Close the top of a toy's gearbox and hold its motor down. Origin: the crown gear's pin at the case's rim; x along the motor, z up, mm.

- Case rim: walls 1.2 round rooms of radius 7.7 at the origin, 8.8 at (7.4, -6.6), 8.3 at (12.5, -14.8), and round the motor's room, 20.7 wide from x 3.0 to 36.1.
- 2.3 x 8 screws at (22.5, 14.8) and (-5.0, -11.4); 1.8 dowels, 1.4 high, at (17.0, 14.0) and (-8.7, -7.0).
- Pins: 2 diameter, tops at z 11.7, at the first two centres. Their gears end at z 8.3 and 1.8 and need a little end play. The output gear, at the third centre, ends at z -0.4.
- Motor: can 20 wide, 15 over its flats, 25 long, front face at x 10.9, axis y 0, z 9.8, with a 6 boss in front, then a 5.1 pinion from x 8.3 to 3.0, its tips 0.15 above the crown gear's floor. Its rear tags must stay reachable. Two 0.9 leads run forward over it.
- In front, within 10 of x 12.5, stay under a line from z 1.4 at y -22.5 to z 0.6 at y -24.9.

Motor stall torque is about 1.5 mN·m. 200,000 a year.

The lid has three jobs: steady the pins, seat the motor and keep grease and noise in. One black ABS moulding, parted on the rim, does all of them.

A flat 1.2 mm plate covers the low output gear, and a hood rises only over the two taller gears and the motor. Inside it, bosses come down to 0.3 mm above the middle gear and 0.1 above the crown gear, and take the pin tops in blind bores. That sets the end play of both. The crown gear has the smaller gap because its floor meets the pinion's tips after a rise of 0.15: a boss 0.3 above it would stop it 0.15 too late, and this one stops it 0.05 before they rub.

Two ribs bear on the can's upper flat, which holds the motor down and stops it turning. A partition just ahead of the can keeps it from creeping forward, with an opening for the boss. The hood ends at least 4.5 mm short of the can's rear, so the tags stay free, and that edge leans 4 degrees for the mould.

Two small posts on top, 1.9 apart, guide the leads side by side but don't grip them. The plate's front edge is bevelled to stay under the given line.

The model, in CadQuery:

```python
"""Gearbox lid. The brief's origin lies at (-12.5, -4.2, 21.7) here; the axes point the same ways."""

import math
import cadquery as cq

CLEAR_D = 2.6
DRAFT = 0.6
LEAD_D = 0.9
MOTOR_CLIP = (12, -4.2)
SHAFT_D = 2
TURRET_Y = -19
MODULE = 0.5
MESH_IN = 0.1
CROWN_PINION_TEETH = 8
MIDDLE_TEETH = 32
MIDDLE_PINION_TEETH = 9
OUTPUT_TEETH = 30
MIDDLE_WAY, CROWN_WAY = math.radians(122), math.radians(138)  # from x, from each gear to the next
OUTPUT_AT = cq.Vector(0, TURRET_Y)
MIDDLE_AT = OUTPUT_AT + cq.Vector(math.cos(MIDDLE_WAY), math.sin(MIDDLE_WAY)) * (MODULE * (OUTPUT_TEETH + MIDDLE_PINION_TEETH) / 2 - MESH_IN)
CROWN_AT = MIDDLE_AT + cq.Vector(math.cos(CROWN_WAY), math.sin(CROWN_WAY)) * (MODULE * (MIDDLE_TEETH + CROWN_PINION_TEETH) / 2 - MESH_IN)
CASE_WALL = 1.2
CASE_TOP = 21.7
GEAR_Z = 19
HOOD_TOP = 36
CROWN_ROOT = 2.7
PIN_Z, PIN_LENGTH = 17.4, 16
MOTOR_AT = cq.Vector(CROWN_AT.x + 10.9, CROWN_AT.y, 31.5)  # middle of the front face of a 130 motor
MOTOR_D = 20
MOTOR_FLATS = 15
MOTOR_LENGTH = 25
LID_SCREWS = ((10, 10.6), (-17.5, -15.6))
LID_DOWELS = ((4.5, 9.8), (-21.2, -11.2))


def z_rod(at, diameter, z0, z1, draft):
    """A round rod from z0 to z1, widening toward z1."""
    length = abs(z1 - z0)
    end_radius = diameter / 2 + length * math.tan(math.radians(draft))
    return cq.Workplane(obj=cq.Solid.makeCone(
        diameter / 2, end_radius, length, cq.Vector(at.x, at.y, z0), cq.Vector(0, 0, z1 - z0)))


def z_block(xs, ys, zs, draft=0.0, radius=0.0):
    """A block from zs[0] to zs[1], widening toward the second."""
    (x0, x1), (y0, y1), rise = xs, ys, zs[1] - zs[0]
    base = cq.Workplane("XY", origin=((x0 + x1) / 2, (y0 + y1) / 2, zs[0])).rect(x1 - x0, y1 - y0)
    if draft:
        grow = 2 * abs(rise) * math.tan(math.radians(draft))
        solid = base.workplane(offset=rise).rect(x1 - x0 + grow, y1 - y0 + grow).loft(ruled=True)
    else:
        solid = base.extrude(rise)
    if radius:
        solid = solid.edges().filter(lambda e: abs(e.endPoint().z - e.startPoint().z) > 1e-6).fillet(radius)
    return solid


def span(middle, half):
    return middle - half, middle + half


GEAR_ROOMS = ((OUTPUT_AT, 8.3), (MIDDLE_AT, 8.8), (CROWN_AT, 7.7))
MOTOR_ROOM = MOTOR_D / 2 + 0.35
MOTOR_END_X = MOTOR_AT.x + MOTOR_LENGTH
LID_END_X = MOTOR_END_X - 4.5


def gearbox_plate(grow, gears, to_x):
    """A plate over the room of some gears and of the motor, as far as to_x."""
    plate = z_block((CROWN_AT.x + 3 - grow, to_x + grow), span(MOTOR_AT.y, MOTOR_ROOM + grow), (CASE_TOP, CASE_TOP + CASE_WALL), 0, grow)
    for centre, radius in gears:
        plate = plate.union(
            cq.Workplane("XY", origin=(centre.x, centre.y, CASE_TOP)).circle(radius + grow).extrude(CASE_WALL))
    return plate


def gearbox_form(levels, grow, gears, to_x):
    """The same plan between two levels, narrowing toward the second."""
    form = z_block((CROWN_AT.x + 3 - grow, to_x + grow), span(MOTOR_AT.y, MOTOR_ROOM + grow), levels, -1, grow)
    for centre, radius in gears:
        form = form.union(z_rod(centre, 2 * (radius + grow), *levels, -1))
    return form


def past_lid():
    """All beyond the lid's open end, which leans 4 degrees and leaves the motor's tags free."""
    return z_block((LID_END_X, 40), (-30, 30), (CASE_TOP - 1, 45), 4)


plate_top, can_top = CASE_TOP + CASE_WALL, MOTOR_AT.z + MOTOR_FLATS / 2
pins = ((MIDDLE_AT, GEAR_Z + 4.8), (CROWN_AT, MOTOR_AT.z - CROWN_ROOT + 1.3))  # the bosses' lower ends; the crown gear's stops it short of the pinion's tips

room = gearbox_form((CASE_TOP, HOOD_TOP - CASE_WALL), 0, GEAR_ROOMS[1:], LID_END_X + 5)
room = room.union(z_block((MOTOR_AT.x - 0.15, LID_END_X + 6), span(MOTOR_AT.y, MOTOR_ROOM - 0.35), (HOOD_TOP - 2, can_top + 0.3), -1))
for at, z in pins:
    room = room.cut(z_rod(at, 4.2, z, HOOD_TOP, DRAFT))
room = (
    room
    .cut(z_block((MOTOR_AT.x - 1.3, MOTOR_AT.x - 0.25), span(MOTOR_AT.y, 8), (MOTOR_AT.z - 3, HOOD_TOP), DRAFT))
    .cut(z_block((MIDDLE_AT.x, MOTOR_AT.x - 0.7), span(MIDDLE_AT.y, 1.6), (MOTOR_AT.z - 2.5, HOOD_TOP), DRAFT))
)
for x in (MOTOR_AT.x + 8, MOTOR_AT.x + 18):
    room = room.cut(z_block(span(x, 0.5), span(MOTOR_AT.y, 6), (can_top, can_top + 1)))
room = room.union(z_block((MOTOR_AT.x - 1.8, MOTOR_AT.x + 0.5), span(MOTOR_AT.y, 3.1), (MOTOR_AT.z + 3.1, CASE_TOP + 2), DRAFT))
for at, z in pins:
    room = room.union(z_rod(at, SHAFT_D + 0.02, PIN_Z + PIN_LENGTH + 0.2, z - 0.5, DRAFT))

lid = gearbox_plate(CASE_WALL + 0.3, GEAR_ROOMS, LID_END_X)
for screw, dowel in zip(LID_SCREWS, LID_DOWELS):
    reach_ = cq.Vector(*screw) - cq.Vector(*dowel)
    middle = (cq.Vector(*screw) + cq.Vector(*dowel)) * 0.5
    lid = lid.union(
        cq.Workplane("XY", origin=(middle.x, middle.y, CASE_TOP))
        .slot2D(reach_.Length + 6.4, 6.4, math.degrees(math.atan2(reach_.y, reach_.x)))
        .extrude(CASE_WALL)
    )
lid = lid.union(
    cq.Workplane("XY", origin=(0, 0, CASE_TOP))
    .polyline([LID_SCREWS[1], LID_DOWELS[1], (CROWN_AT.x, CROWN_AT.y), (MIDDLE_AT.x, MIDDLE_AT.y)])
    .close()
    .extrude(CASE_WALL)
)
front = TURRET_Y - GEAR_ROOMS[0][1] - CASE_WALL
lid = lid.cut(  # bevels the front edge, to stay under the brief's line
    cq.Workplane("YZ")
    .polyline([(front + 1.8, plate_top + 0.1), (front - 0.6, plate_top + 0.1), (front - 0.6, plate_top - 0.7)])
    .close()
    .extrude(10, both=True)
)
lid = (
    lid
    .union(gearbox_form((plate_top, HOOD_TOP), CASE_WALL, GEAR_ROOMS[1:], LID_END_X + 3))
    .union(z_block((MOTOR_AT.x - 1.4, LID_END_X + 3), span(MOTOR_AT.y, MOTOR_ROOM + 0.85), (HOOD_TOP, can_top + 1.5), -1, 1.2))
)
for way in (1, -1):
    lid = lid.union(z_block(span(MOTOR_CLIP[0], 0.6), span(MOTOR_CLIP[1] + way * (LEAD_D + 0.65), 0.6), (can_top + 4.5, can_top + 1), DRAFT))
lid = (
    lid
    .cut(room)
    .cut(past_lid())
    .cut(cq.Workplane("XY", origin=(0, 0, 20)).pushPoints(LID_SCREWS).circle(CLEAR_D / 2).extrude(4))
    .cut(cq.Workplane("XY", origin=(0, 0, 20)).pushPoints(LID_DOWELS).circle(1).extrude(4))
)

result = lid
```
